The piece is the vehicle-side half of a vibration mount for an 85 g camera unit. All positions are from its centre.

- The vehicle's bracket is a flat strip that runs along y and is 28 mm wide along x, with an opening for the cable. Four M2.5 screws come through it on a 20 mm square and must hold in this piece, since no nut can be reached.
- Four rubber mounts at (±18.7, ±15.8) mm have necks 4.7 mm in diameter and 1 mm long. They are buttoned in by hand.
- On the side away from the bracket, the unit's own plate lies 5.2 mm off and can come 1.2 mm nearer at 3 g.
- A 4 mm cable passes through at (0, 6) mm and moves with the unit.
- Load at 3 g: 2.5 N in all.
- Wet, outdoors, -10 to +50 C.
- Room 75 x 50 mm; 20,000 needed a year.

The rubber necks call for a 1 mm sheet, but an M2.5 thread in 1 mm has only about two turns. I draw a collar at each screw, 3.5 mm outside and 0.9 mm high. The thread is then 1.9 mm long, over four turns at 0.45 mm pitch, with no extra part.

The collars stand on the unit's side, so the bracket lies on a flat face. Of the 5.2 mm gap they leave 4.3 mm, still 3.1 mm when the unit comes nearer at 3 g.

5052 aluminium draws without cracking and stands weather when anodised. The whole piece comes from one progressive die.

A window of 18 x 19 mm passes the cable with 1.5 mm to spare at its nearest edge, so it can follow the unit. Its 7 mm corners keep 2.2 mm of metal beside each collar.

The eyes are 4.6 mm, a light squeeze on the necks, each with a 1 mm slit to the edge. They sit in rounded lobes, with the long sides hollowed between.

The part in CadQuery (millimetres):

```python
"""Mounting plate."""

import math
import cadquery as cq

PLATE_T = 1.0
DAMPER_AT = (18.7, 15.8)
PLATE_CORNERS = [(28.3, 9.5, 25), (20.8, 22.4, 4.5), (7.5, 15.8, 26)]  # x, y and radius, in one quarter
EYE_D, SLIT_W, SLIT_ANGLE, SLIT_L = 4.6, 1, 45, 7
MOUNT_PITCH, MOUNT_THREAD, COLLAR_H = 20, 2.5, 0.9
WINDOW = (18, 19, 7)  # length, width and corner radius


def sin(degrees):
    return math.sin(math.radians(degrees))


def cos(degrees):
    return math.cos(math.radians(degrees))


def four(x, y):
    """A place and its mirror images in the other three quarters."""
    return [(x, y), (-x, y), (-x, -y), (x, -y)]


def plate_outline():
    """Corners (x, y) of the plate: bowed ends, four lobes and hollow sides."""
    half = [(x, y) for x, y, _ in PLATE_CORNERS] + [(-x, y) for x, y, _ in reversed(PLATE_CORNERS)]
    return half + [(-x, -y) for x, y in half]


def plate_blank():
    blank = cq.Workplane("XY").polyline(plate_outline()).close().extrude(PLATE_T)
    for x, y, r in PLATE_CORNERS:
        blank = (
            blank.edges("|Z")
            .filter(lambda e: math.hypot(abs(e.Center().x) - x, abs(e.Center().y) - y) < 1e-3)
            .fillet(r)
        )
    blank = blank.pushPoints(four(*DAMPER_AT)).circle(EYE_D / 2).cutThruAll()

    # slits that open each eye to its lobe's edge
    x = DAMPER_AT[0] + SLIT_L / 2 * cos(SLIT_ANGLE)
    y = DAMPER_AT[1] + SLIT_L / 2 * sin(SLIT_ANGLE)
    for side in (1, -1):
        blank = (
            blank.pushPoints([(side * x, y), (-side * x, -y)])
            .slot2D(SLIT_L + SLIT_W, SLIT_W, side * SLIT_ANGLE)
            .cutThruAll()
        )
    return blank


length, width, corner_r = WINDOW
window = cq.Workplane("XY").rect(length, width).extrude(PLATE_T).edges("|Z").fillet(corner_r)

plate = (
    plate_blank()
    .cut(window)
    # drawn and tapped collars
    .pushPoints(four(MOUNT_PITCH / 2, MOUNT_PITCH / 2))
    .circle((MOUNT_THREAD + PLATE_T) / 2)
    .extrude(PLATE_T + COLLAR_H)
    .pushPoints(four(MOUNT_PITCH / 2, MOUNT_PITCH / 2))
    .circle(MOUNT_THREAD / 2)
    .cutThruAll()
)

result = plate
```
